Each side of our rescue robot has a gap between side plate and hull that needs a light, smooth cover against rubble and fingers. Six covers a year, indoor use, no structural load.

Lengths run from the robot's middle, heights from the floor. The plate's outline wraps four discs: radius 28 at ±166, height 40, and radius 25 at ±219, height 123. The hull's edge is 31.5 mm from the plate. The hull spans heights 34 to 144; its skin is 2 mm thick, with a nose of radius 55 about −138, height 89, and a tail reaching 220.

These pass from plate to hull:
- bars 20 long and 8 high, at −124, 122 and 208 (height 138) and at ±68 (height 40);
- a 42 mm motor at 99.5, height 61.5;
- two 32 mm motors lying lengthwise at height 103.5, from 36 to 120 at each end, then their bearing blocks, 39 high, to 132, and their round-backed gear housings, 24 high at 28.5 mm from the plate, to 184 (the end blocks behind them, 39 high, to 196, reach only 28 mm from the plate);
- 32 mm sensor housings at ±158, height 61.5.

On the other side of the robot, the 42 mm motor is at −99.5; the rest is the same. The plate is free for fixings at ±35, height 55, and ±60, height 134. At the front, a 1.5 mm acrylic insert is glued to the cover's flat face, from −193 forward and from height 85 up; it keeps 7 mm clear of the nose and 4.5 mm inside the plate's outline.

A shallow shell 488 mm long and 31 deep, six times a year, suits vacuum forming: one simple plug, no hard mould. I use ABS with a 2.5 mm wall, painted gloss black.

The sides have 3° of draft to leave the plug, and the outer edge is rounded to 3.5 mm. The rim follows the plate's outline and is trimmed 0.2 mm short of the plate's face.

One long window, routed in the flat face, lets motors, sensors and bars through. Its round ends have a radius of 53.5, so the edge hides behind the hull's 55 mm nose. A small notch at each end clears the bar at 208. All openings are symmetrical front to rear, so the same cheek fits both sides. That leaves the front notch without a bar and ahead of the nose, an open hole of 26 × 10.4 mm; the acrylic insert must be glued over it before the robot is used.

Two tongues of the face remain, one above and one below the window. They carry four 3.4 mm holes at the free places, for M3 screws into posts on the plate.

CAD program (CadQuery, mm):

```python
"""Cheek: x is the length, y the height, and z runs from the plate's face toward the hull."""

import math
import cadquery as cq

HULL_X = 85
SKIN_T = 2
BELLY_Z, DECK_Z, NOSE_Y, TAIL_Y = 34, 144, 138, 220
NOSE_R = (DECK_Z - BELLY_Z) / 2
SEAM_GAP = 0.2
PLATE_X = 116
CHEEK_NOSE, CHEEK_HEEL = (219, 123, 25), (166, 40, 28)  # length, height, radius
CHEEK_DEPTH, CHEEK_WALL, CHEEK_EDGE_R, CHEEK_DRAFT = PLATE_X - HULL_X, 2.5, 3.5, 3
CHEEK_POSTS = [(s * y, z) for y, z in ((35, 55), (60, 134)) for s in (-1, 1)]
BAR_W = 20
BAR_T = 8
ARM_BAR_Y = (122, TAIL_Y - SKIN_T - BAR_W / 2)
CLEAR = {2.2: 2.6, 2.9: 3.4, 3: 3.4, 4: 4.5, 5: 5.5}  # clearance hole of each screw


def polar(r, angle):
    return cq.Vector(r * math.cos(math.radians(angle)), r * math.sin(math.radians(angle)))


def tangents(discs):
    """For discs (x, y, r) in counter-clockwise order: the outward angle of the tangent from each to the next."""
    return [math.degrees(math.atan2(y2 - y1, x2 - x1) - math.acos((r1 - r2) / math.hypot(x2 - x1, y2 - y1)))
            for (x1, y1, r1), (x2, y2, r2) in zip(discs, discs[1:] + discs[:1])]


def band(*discs):
    """The closed outline of a band round these discs."""
    angles, outline = tangents(list(discs)), cq.Workplane("XY")
    for k, (x, y, r) in enumerate(discs):
        centre, start, end = cq.Vector(x, y), angles[k - 1], angles[k]
        first, middle, last = (centre + polar(r, start + (end - start) % 360 * t) for t in (0, 0.5, 1))
        outline = outline.lineTo(first.x, first.y) if k else outline.moveTo(first.x, first.y)
        outline = outline.threePointArc((middle.x, middle.y), (last.x, last.y))
    return outline.close()


def cheek_outline(inset):
    (ny, nz, nr), (hy, hz, hr) = CHEEK_NOSE, CHEEK_HEEL
    nr, hr = nr - inset, hr - inset
    return band((hy, hz, hr), (ny, nz, nr), (-ny, nz, nr), (-hy, hz, hr))


def cheek_body(inset):
    return (
        cheek_outline(inset)
        .extrude(CHEEK_DEPTH - inset, taper=CHEEK_DRAFT)
        .faces(">Z").edges().fillet(CHEEK_EDGE_R - inset)
    )


def cheek_windows():
    """Where the drives and the cross bars pass into the hull."""
    top, low = DECK_Z - SKIN_T + 0.3, BELLY_Z + SKIN_T - 0.6  # the cheek is set on its screws to clear the bars
    depth = CHEEK_EDGE_R + 1
    base = cq.Workplane("XY", origin=(0, 0, CHEEK_DEPTH - depth))
    bar_h = BAR_T + 2.4
    bars = [(s * ARM_BAR_Y[1], top - bar_h / 2) for s in (-1, 1)]
    return (
        base.pushPoints([(0, BELLY_Z + NOSE_R)]).slot2D(2 * NOSE_Y + top - low, top - low).extrude(depth)
        .cut(base.pushPoints([(0, top)]).rect(2 * ARM_BAR_Y[0] - BAR_W - 12, 34).extrude(depth))
        .cut(base.pushPoints([(0, low)]).rect(110, 62).extrude(depth))
        .union(base.pushPoints(bars).rect(BAR_W + 6, bar_h).extrude(depth))
        .edges("|Z").filter(lambda e: abs(abs(e.Center().x) - NOSE_Y) > 1)
        .fillet(3.5)
    )


cheek = (
    cheek_body(0)
    .cut(cheek_body(CHEEK_WALL))
    .copyWorkplane(cq.Workplane("XY", origin=(0, 0, SEAM_GAP)))
    .split(keepTop=True)
)
post_holes = (
    cq.Workplane("XY", origin=(0, 0, CHEEK_DEPTH))
    .pushPoints(CHEEK_POSTS)
    .circle(CLEAR[3] / 2)
    .extrude(-CHEEK_WALL)
)

result = cheek.cut(cheek_windows()).cut(post_holes)
```
